- Keeps gear grease away from the cables that rise through the middle of a robot's turning base. It stands still.
- Datum: the floor of a 170 mm bore in the base casting, 16 mm deep, with a 112 mm opening below.
- From 10 mm up, the rim of a gearbox spigot, 160 mm inside, reaches into that bore. From 16 mm up, the gearbox has a 128 mm bore that also stands still; grease must not pass down between it and this part.
- Higher up, a gear flange with a 128 mm bore spins round it at up to 880 rpm.
- A lip seal for a 120 mm shaft sits from 278 to 290 mm, in a housing that ends at 293 and turns at 20 rpm.
- Inside, a harness about 32 mm thick twists by 185° each way and needs all the room it can get.
- 500 a year.

The seal sets the outside at 120 mm. A 6 mm wall leaves a 108 mm bore for the twisting harness, and 4 mm of air to the spinning flange. At 292 mm long, the pipe passes right through the seal and stays inside the housing.

At the foot, a flange 169.8 across and 8 thick centres in the base's bore, held by four M6 screws. It stays 2 mm below the gearbox spigot. Above it the pipe thickens to 127.6 mm up to 34 mm, to fill the gearbox bore. An O-ring groove there, centred at 26 mm, shuts the path down to the cables. The foot can be screwed down 0.1 mm off centre. At 127.9 mm the thick part would have only 0.05 mm of room all round, and the gearbox might not go on; at 127.6 mm it has 0.2 mm. The O-ring still seals there: the groove's floor is 123.2 mm across, which squeezes the 3 mm cord by 0.6 mm, and by about 0.5 mm on the wide side of a foot that sits off centre.

I turn it from hollow S235 bar, from both ends, so the core needn't be cut to chips. The top is chamfered outside to lead into the seal's lip, and inside so that the cores don't chafe.

The model, in build123d:

```python
"""Cable pipe."""

import math
from types import SimpleNamespace as Sizes
from typing import NamedTuple
from build123d import *

METRIC = {m: Sizes(pitch=p, core=c, clear=h, head=d, key=k, bore=b) for m, p, c, h, d, k, b in [
    (3, 0.5, 2.5, 3.4, 5.5, 2.5, 6.5), (4, 0.7, 3.3, 4.5, 7, 3, 8), (5, 0.8, 4.2, 5.5, 8.5, 4, 10), (6, 1, 5, 6.6, 10, 5, 11),
    (8, 1.25, 6.8, 9, 13, 6, 15), (10, 1.5, 8.5, 11, 16, 8, 18), (12, 1.75, 10.2, 13.5, 18, 10, 20),
    (16, 2, 14, 17.5, 24, 14, 26), (20, 2.5, 17.5, 22, 30, 17, 38), (24, 3, 21, 26, 36, 19, 40)]}
DRILL_POINT = math.tan(math.radians(31))  # of a 118 degree drill, a mm of radius
WAYS = {"+X": (1, 0, 0), "-X": (-1, 0, 0), "+Y": (0, 1, 0), "-Y": (0, -1, 0), "+Z": (0, 0, 1), "-Z": (0, 0, -1)}


def facing(way, x=0, y=0, z=0, turn=0):
    """The plane through a point that looks along an axis, turned about it."""
    normal = Vector(WAYS[way])
    across = Vector(WAYS["+Y" if "X" in way else "+X"]).rotate(Axis((0, 0, 0), normal), turn)
    return Plane((x, y, z), across, normal)


def polar(radius, angle):
    return radius * math.cos(math.radians(angle)), radius * math.sin(math.radians(angle))


def ring(circle, count, start=None):
    """Spots on a bolt circle; they straddle the x axis unless a start angle is given."""
    return [polar(circle / 2, (180 / count if start is None else start) + k * 360 / count) for k in range(count)]


def three_groups(circle, count, step):
    """Spots in three groups, between the cranks of a reducer."""
    return [polar(circle / 2, middle + (k - (count - 1) / 2) * step) for middle in (60, 180, 300) for k in range(count)]


def corners(u, v):
    return [(u, v), (-u, v), (-u, -v), (u, -v)]


class Holes(NamedTuple):
    """Like holes that go into a face. A tapped hole is blind unless it is marked through."""
    plane: Plane
    spots: list
    d: float
    depth: float
    kind: str = "drill"  # drill, blind, flat (counterbore, spot face), ream, ream blind, tap, tap through


class Seat(NamedTuple):
    """A round face or bore, machined from a face down; inner is the opening that is there before."""
    plane: Plane
    d: float
    depth: float
    inner: float = 0
    lead: float = 0  # lead-in chamfer of a bore that fits


class Flat(NamedTuple):
    """An open face, machined from a plane down."""
    plane: Plane
    length: float
    width: float
    depth: float


class Screws(NamedTuple):
    """Cap screws whose heads bear on a plane, and which clamp the thickness grip."""
    plane: Plane
    spots: list
    m: int
    length: int
    grip: float

    def clear(self, sunk=0):
        holes = [Holes(self.plane, self.spots, METRIC[self.m].clear, self.grip)]
        return [Holes(self.plane.offset(sunk), self.spots, METRIC[self.m].bore, sunk, "flat")] * bool(sunk) + holes

    def tapped(self, through=0):
        depth = through or math.ceil(self.length - self.grip + 2 * METRIC[self.m].pitch)
        return [Holes(self.plane.offset(-self.grip), self.spots, self.m, depth, "tap through" if through else "tap")]

    def on(self, plane):
        """The same screws, when the part that they belong to stands on that plane."""
        return self._replace(plane=Plane(plane.location * self.plane.location))


CORD = 3  # of the O-rings


def reducer(name, flange, body, hub, thick, back, front, out, pilot, bore, sun, planet, teeth, ratio, rated, kg, case_screws, out_screws):
    """A two-stage cycloidal reducer: z = 0 is the face of its case's flange, the output looks to +z."""
    (circle, count, m, length, *start), (spots, out_m, out_length, grip) = case_screws, out_screws
    return Sizes(name=name, flange=flange, body=body, hub=hub, thick=thick, back=back, front=front, out=out, pilot=pilot, bore=bore, sun=sun, planet=planet,
                 gears=(-back - 1 - teeth, -back - 1), ratio=ratio, kg=kg, bought=f"sealed two-stage cycloidal reducer {flange} mm {ratio}:1 {rated} N m",
                 case_screws=Screws(facing("+Z", z=thick), ring(circle, count, *start), m, length, thick),
                 out_screws=Screws(facing("+Z", z=out + grip), spots, out_m, out_length, grip))


RV1 = reducer("J1", 520, 450, 390, 40, 15, 120, 135, 170, 128, 160, 96, 20, 44, 5000, 135, (485, 16, 12, 65), (three_groups(330, 4, 20), 16, 60, 32))
PIPE_D = 120
PIPE_BORE = 108
PIPE_FLANGE = 8
PIPE_CORD = 26
PIPE_H = 292
PIPE = [(PIPE_BORE / 2, 0, -2), (RV1.pilot / 2 - 0.1, 0, -1), (RV1.pilot / 2 - 0.1, PIPE_FLANGE), (RV1.bore / 2 - 0.2, PIPE_FLANGE),  # room for the gearbox when the foot sits 0.1 off centre
        (RV1.bore / 2 - 0.2, PIPE_CORD + 8, -1), (PIPE_D / 2, PIPE_CORD + 8), (PIPE_D / 2, PIPE_H, -1.5), (PIPE_BORE / 2, PIPE_H, -2.5)]
PIPE_SCREWS = Screws(facing("+Z", z=PIPE_FLANGE), ring(142, 4), 6, 16, PIPE_FLANGE)


def outline(points):
    """A face from its corners. A third number rounds that corner, or chamfers it if negative."""
    with BuildSketch() as sketch:
        with BuildLine():
            Polyline([p[:2] for p in points], close=True)
        make_face()
        for u, v, size in (p for p in points if len(p) == 3):
            corner = sketch.vertices().sort_by_distance((u, v, 0))[0]
            fillet(corner, size) if size > 0 else chamfer(corner, -size)
    face = sketch.face()
    return face if face.normal_at().Z > 0 else -face


def turned(profile, plane=Plane.XY):
    """A profile of (radius, height) revolved about a plane's normal."""
    return Solid.revolve(plane.location * (Plane.XZ * outline(profile)), 360, Axis(plane.origin, plane.z_dir))


def slab(face, plane, start, end):
    """A face extruded between two heights over a plane."""
    return Solid.extrude(plane.offset(start) * face, plane.z_dir * (end - start))


def sleeve(bore, outside, start, end, edge=0):
    """The profile of a plain ring, with chamfered edges if asked."""
    return [(*p, -edge) if edge else p for p in ((bore / 2, start), (outside / 2, start), (outside / 2, end), (bore / 2, end))]


def oblong(length, width, radius=0, at=(0, 0)):
    return outline([(at[0] + u, at[1] + v, radius) if radius else (at[0] + u, at[1] + v) for u, v in corners(length / 2, width / 2)])


def drilled_depth(holes):
    """How deep the full diameter of a blind tapped hole's drill goes."""
    return holes.depth + 2 * METRIC[holes.d].pitch


def cutters(feature):
    """The solids that a machined feature takes away."""
    if isinstance(feature, Flat):
        return [slab(oblong(feature.length, feature.width), feature.plane, -feature.depth, 1)]
    r, depth = feature.d / 2, feature.depth
    if isinstance(feature, Seat):
        mouth = [(r, -feature.lead), (r + feature.lead + 0.5, 0.5)] if feature.lead else [(r, 2.5)]
        return [turned([(0, -depth), (r, -depth), *mouth, (0, mouth[-1][1])], feature.plane)]
    profile = [(0, -depth), (r, -depth), (r, 0), (0, 0)]
    if feature.kind == "tap":
        core, deep = METRIC[feature.d].core / 2, drilled_depth(feature)
        profile[:1] = [(0, -deep - core * DRILL_POINT), (core, -deep), (core, -depth)]
    elif feature.kind == "ream blind":
        profile[:1] = [(0, -depth - (r - 0.1) * DRILL_POINT), (r - 0.1, -depth)]
    elif feature.kind == "blind":
        profile[0] = (0, -depth - r * DRILL_POINT)
    hole = turned(profile)
    return [feature.plane.location * Pos(*spot) * hole for spot in feature.spots]


def machine(*groups):
    """Takes faces, bores and holes from the part that is being built."""
    for feature in (feature for group in groups for feature in group):
        add(cutters(feature), mode=Mode.SUBTRACT)


def remove(*solids):
    for solid in solids:
        add(solid, mode=Mode.SUBTRACT)


def through(thickness, d, spots=((0, 0),)):
    return [Holes(facing("+Z", z=thickness), spots, d, thickness)]


def cord_groove(d, middle):
    """An O-ring's groove in a spigot; the cord is squeezed by a fifth."""
    return turned(sleeve(d - 1.6 * CORD, d + 1, middle - 2, middle + 2))


with BuildPart() as pipe:
    revolve(Plane.XZ * outline(PIPE), Axis.Z)
    remove(cord_groove(RV1.bore, PIPE_CORD))
    machine(PIPE_SCREWS.clear())

result = pipe.part
```
